This ring carries the 21 tapered rollers of a trailer wheel bearing on a fixed spindle, in grease at up to 120 °C; 500,000 are needed a year. It is 22.225 mm wide, has a 50.800 to 50.813 mm bore, and seats on a 62 mm shoulder with a 3.5 mm fillet; a 56 mm washer clamps the front. The rollers run on a cone of 9 degrees half angle with its apex 197 mm from the back face; they are 16.2 mm long, taper 1.25 degrees a side, and their spherical large ends (radius 148 mm) must be stopped 195.2 mm along it from the apex. In a kerb strike one roller presses with 22.8 kN and pushes 1.0 kN toward its large end. Handled bare, the rollers can lift 0.4 mm all round and must not slide off; at assembly they can lift 0.9 mm. The lathes have no slanted tools.

A kerb blow on a thin ring asks for a hard surface over a tough core, so I forge it in 16MnCr5, turn, carburise and grind it. The wall is 2.4 mm at its thinnest, under the small relief groove.

The large rib, 66 mm across, stands square to the raceway. The rollers' spherical ends touch it 1.0 mm up, so the undercut at its root stops at 0.6 mm. That undercut lets the wheels finish raceway and rib without cutting a corner; with no slanted lathe tool, it is turned before hardening in two straight cuts, the first square to the axis, close beside the rib, and the second along the axis from the front.

The small rib is 57.6 mm across, which makes it 0.85 mm high: more than the 0.4 mm the rollers can lift all round when handled, less than the 0.9 mm at assembly. Its inner lip is rounded by 0.2 mm because the rollers pass over it. A seated roller clears it by just under 0.4 mm.

The bore's back corner has a 4.2 mm radius, so it still clears the 3.5 mm fillet once bore and face are ground.

CAD program (FreeCAD, mm):

```python
"""Inner ring."""

import FreeCAD as App
import Part
from FreeCAD import Vector
from math import cos, radians, sin, tan

APEX = 197
RACE_ANGLE = 9
RIB_REACH = 195.2  # from the apex to the large rib
BORE, WIDTH = 50.8, 22.225  # ABMA 19.2 cone for a 2 inch spindle
BACK_RADIUS = 4.2  # clears a shaft fillet of 3.5 after grinding
FRONT_RADIUS = 0.8
LARGE_RIB_D, SMALL_RIB_D = 66, 57.6
RIB_EDGE = 0.5
SMALL_LIP_EDGE = 0.2  # which the rollers pass over
RIB_PLAY = 0.35  # between a seated roller and the small rib
RELIEF_DEPTH = 0.2  # of the groove at each end of the raceway
SMALL_RELIEF_WIDTH, SMALL_RELIEF_RADIUS = 0.9, 0.5
LARGE_RELIEF_WIDTH, LARGE_RELIEF_RADIUS = 1.05, 0.4
UNDERCUT_WIDTH, UNDERCUT_ANGLE, UNDERCUT_RADIUS = 0.75, 30, 0.2  # the large relief goes on behind the rib's face as a second cut
ROLLER_LENGTH = 16.2
SMALL_RIB_REACH = RIB_REACH - ROLLER_LENGTH - RIB_PLAY


def on_cone(angle, reach, lift=0):
    """(r, z) at `reach` from the apex along a cone of that half angle, and `lift` above it."""
    a = radians(angle)
    return reach * sin(a) + lift * cos(a), APEX - reach * cos(a) + lift * sin(a)


def rib_face(reach, r):
    """(r, z) on a rib face, which stands square to the raceway at `reach`."""
    return r, APEX - reach / cos(radians(RACE_ANGLE)) + r * tan(radians(RACE_ANGLE))


def point(corner):
    """The (r, z) corner as a point in the XZ plane."""
    return Vector(corner[0], 0, corner[1])


def round_corner(before, corner, after, radius):
    """Start, middle and end of the arc that rounds a corner between two straight lines."""
    u = (before - corner).normalize()
    v = (after - corner).normalize()
    half = u.getAngle(v) / 2
    setback = radius / tan(half)
    middle = corner + (u + v).normalize() * (radius / sin(half) - radius)
    return corner + u * setback, middle, corner + v * setback


LARGE_LIP, SMALL_LIP = rib_face(RIB_REACH, LARGE_RIB_D / 2), rib_face(SMALL_RIB_REACH, SMALL_RIB_D / 2)
SMALL_ROOT = on_cone(RACE_ANGLE, SMALL_RIB_REACH, SMALL_RELIEF_RADIUS - RELIEF_DEPTH)
SMALL_RELIEF_FLOOR = on_cone(RACE_ANGLE, SMALL_RIB_REACH + SMALL_RELIEF_RADIUS, -RELIEF_DEPTH)
RACE_ENDS = RIB_REACH - LARGE_RELIEF_WIDTH, SMALL_RIB_REACH + SMALL_RELIEF_WIDTH  # from the apex
RACEWAY = [on_cone(RACE_ANGLE, reach) for reach in RACE_ENDS]
RELIEF_RISE = LARGE_RELIEF_RADIUS - RELIEF_DEPTH
LARGE_RELIEF = on_cone(RACE_ANGLE, RACE_ENDS[0] + (LARGE_RELIEF_RADIUS**2 - RELIEF_RISE**2) ** 0.5, RELIEF_RISE)  # centre
LARGE_RELIEF_FLOOR = LARGE_RELIEF[0] - LARGE_RELIEF_RADIUS, LARGE_RELIEF[1]
RELIEF_END = RACEWAY[0][0], 2 * LARGE_RELIEF[1] - RACEWAY[0][1]
UNDERCUT_EDGE = rib_face(RIB_REACH, RELIEF_END[0] + UNDERCUT_WIDTH)
UNDERCUT_ROOT = RELIEF_END[0], UNDERCUT_EDGE[1] - UNDERCUT_WIDTH * tan(radians(UNDERCUT_ANGLE))

bore_back, bore_front = (BORE / 2, 0), (BORE / 2, WIDTH)
rib_back, rib_front = (LARGE_RIB_D / 2, 0), (SMALL_RIB_D / 2, WIDTH)

corners = [SMALL_ROOT, SMALL_LIP, rib_front, bore_front, bore_back, rib_back, LARGE_LIP, UNDERCUT_EDGE, UNDERCUT_ROOT, RELIEF_END]
radii = {
    bore_back: BACK_RADIUS,
    bore_front: FRONT_RADIUS,
    rib_back: RIB_EDGE,
    LARGE_LIP: RIB_EDGE,
    rib_front: RIB_EDGE,
    SMALL_LIP: SMALL_LIP_EDGE,
    UNDERCUT_ROOT: UNDERCUT_RADIUS,
}

outline = []
start = point(SMALL_ROOT)
for before, corner, after in zip(corners, corners[1:], corners[2:]):
    if corner in radii:
        first, middle, last = round_corner(point(before), point(corner), point(after), radii[corner])
        outline.append(Part.LineSegment(start, first).toShape())
        outline.append(Part.Arc(first, middle, last).toShape())
        start = last
    else:
        outline.append(Part.LineSegment(start, point(corner)).toShape())
        start = point(corner)
outline += [
    Part.LineSegment(start, point(RELIEF_END)).toShape(),
    Part.Arc(point(RELIEF_END), point(LARGE_RELIEF_FLOOR), point(RACEWAY[0])).toShape(),
    Part.LineSegment(point(RACEWAY[0]), point(RACEWAY[1])).toShape(),
    Part.Arc(point(RACEWAY[1]), point(SMALL_RELIEF_FLOOR), point(SMALL_ROOT)).toShape(),
]
section = Part.Face(Part.Wire(outline))

result = section.revolve(Vector(0, 0, 0), Vector(0, 0, 1), 360)
Part.show(result)
```
